Under a robot's turret, a motor pinion drives the input of a hollow gearbox through this gear. Heights are above the gearbox's input flange.

- Input flange: 190 mm across, eight M6 threads on a 164 circle.
- Pinion: module 2.5, 25 teeth, 187.5 mm off axis, teeth from −5 to +25.
- Upper bearing: 130 × 165 × 18, inner ring starting at +29, pressed down by a spring.
- A 114 mm cable tube stands still on the axis.
- The bearing's housing hangs down to +27 between radii 82.5 and 97.
- Torque with losses: 110 N m rated, 270 N m peak, at up to 593 rpm.
- Greased gear case; 600 a year; low cost matters more than silence.

The centre distance and pinion fix 125 teeth, 312.5 mm on the pitch circle. At peak the tooth force is 270 / 0.156 = 1,730 N, or 67 N per mm over a 26 mm face.

That suits 42CrMo4 tempered before cutting. Hobbing is the last operation on the teeth, so no quench distorts them and no tooth grinding is paid for. The bearing seat and the 190 mm recess are ground first, and the teeth are cut true to them.

The recess is 3 mm deep and centres the gear on the input flange. A 116 mm bore leaves 1 mm round the cable tube.

The gear's upper face is only 4 mm below the bearing housing, directly over the screws, so their heads sink into 7 mm counterbores. Twelve 25 mm holes take out about 1.2 kg.

CAD program (CadQuery, mm):

```python
"""Centre gear. z = 0 is its underside, 3 mm below the upper face of the input flange, from which the brief's heights run."""

import math
import cadquery as cq

FIRM = 0.012  # goes on to a bearing's journal, k5, or comes off its bore, M6
BACKLASH, RUN_OUT = 0.02, 0.0005  # a tooth is thinned by these shares of module and pitch radius
CLEAR = {3: 3.4, 4: 4.5, 5: 5.5, 6: 6.6, 8: 9, 10: 11, 12: 13.5, 16: 17.5}


def polar(radius, angle):
    return radius * math.cos(math.radians(angle)), radius * math.sin(math.radians(angle))


class Bolts:
    """A bolt circle that straddles its dowel, which stands at the angle turn."""

    def __init__(self, circle, count, size, turn=0):
        self.circle, self.count, self.size, self.turn = circle, count, size, turn

    @property
    def spots(self):
        return [polar(self.circle / 2, self.turn + 360 * (k + 0.5) / self.count) for k in range(self.count)]


class Gear:
    def __init__(self, module, teeth):
        self.module, self.teeth = module, teeth

    @property
    def pitch_r(self):
        return self.module * self.teeth / 2

    @property
    def tip_r(self):
        return self.pitch_r + self.module

    @property
    def thinned(self):
        return round(BACKLASH * self.module + RUN_OUT * self.pitch_r, 2)


CENTRE_GEAR = Gear(2.5, 125)
CENTRE_GEAR_Z, CENTRE_GEAR_WIDE, CENTRE_BOLTS = 405, 26, Bolts(164, 8, 6)
SLEEVE_1_FLANGE, SLEEVE_1_BORE = 190, 116
CENTRE_BEARING_Z = CENTRE_GEAR_Z + 32


def journal(d):
    return (d + FIRM) / 2


def half_tooth(gear, pitch_r, radius):
    """Half the angle, in radians, that a 20 degree involute tooth takes at a radius."""
    base = pitch_r * math.cos(math.radians(20))
    involute = lambda r: math.tan(a := math.acos(min(base / r, 1))) - a
    return (math.pi * gear.module / 2 - gear.thinned) / 2 / pitch_r + involute(pitch_r) - involute(radius)


def tooth_gaps(gear, z0, z1):
    """The gaps between spur teeth, the first of which stands on +x."""
    root, top = gear.pitch_r - 1.25 * gear.module, gear.tip_r + 0.2
    flank = [(r, 180 / gear.teeth - math.degrees(half_tooth(gear, gear.pitch_r, r))) for r in (root, 0.6 * root + 0.4 * top, top)]
    right = [polar(r, -a) for r, a in flank]
    left = [polar(r, a) for r, a in flank]
    gap = (
        cq.Workplane("XY", origin=(0, 0, z0 - 0.5))
        .moveTo(*right[0])
        .threePointArc(right[1], right[2])
        .lineTo(*left[2])
        .threePointArc(left[1], left[0])
        .close()
        .extrude(z1 - z0 + 1)
        .val()
    )
    return (
        cq.Workplane("XY")
        .polarArray(0, 180 / gear.teeth, 360, gear.teeth)
        .eachpoint(lambda loc: gap.moved(loc))
    )


CENTRE_SHOULDER = CENTRE_BEARING_Z - CENTRE_GEAR_Z
CENTRE_TOP = CENTRE_SHOULDER + 19
BORE_R, FLANGE_R, TIP_R, JOURNAL_R = SLEEVE_1_BORE / 2, SLEEVE_1_FLANGE / 2, CENTRE_GEAR.tip_r, journal(130)
CENTRE_GEAR_PROFILE = [
    (BORE_R, 3.5), (BORE_R + 0.5, 3),
    (FLANGE_R, 3),
    (FLANGE_R, 0.5), (FLANGE_R + 0.5, 0),
    (TIP_R - 0.5, 0), (TIP_R, 0.5),
    (TIP_R, CENTRE_GEAR_WIDE - 0.5), (TIP_R - 0.5, CENTRE_GEAR_WIDE),
    (69, CENTRE_GEAR_WIDE), (69, CENTRE_SHOULDER),
    (JOURNAL_R, CENTRE_SHOULDER),
    (JOURNAL_R, CENTRE_TOP - 1), (JOURNAL_R - 1, CENTRE_TOP),
    (BORE_R + 0.5, CENTRE_TOP), (BORE_R, CENTRE_TOP - 0.5),
]

blank = cq.Workplane("XZ").polyline(CENTRE_GEAR_PROFILE).close().revolve(360, (0, 0, 0), (0, 1, 0))

bolt = CENTRE_BOLTS.size
result = (
    blank.cut(tooth_gaps(CENTRE_GEAR, 0, CENTRE_GEAR_WIDE))
    .copyWorkplane(cq.Workplane("XY", origin=(0, 0, CENTRE_GEAR_WIDE)))
    .pushPoints(CENTRE_BOLTS.spots)
    .cboreHole(CLEAR[bolt], CLEAR[bolt] + bolt * 2 // 3 + 0.5, 7)
    .pushPoints(Bolts(244, 12, 0).spots)
    .hole(25)
)
```
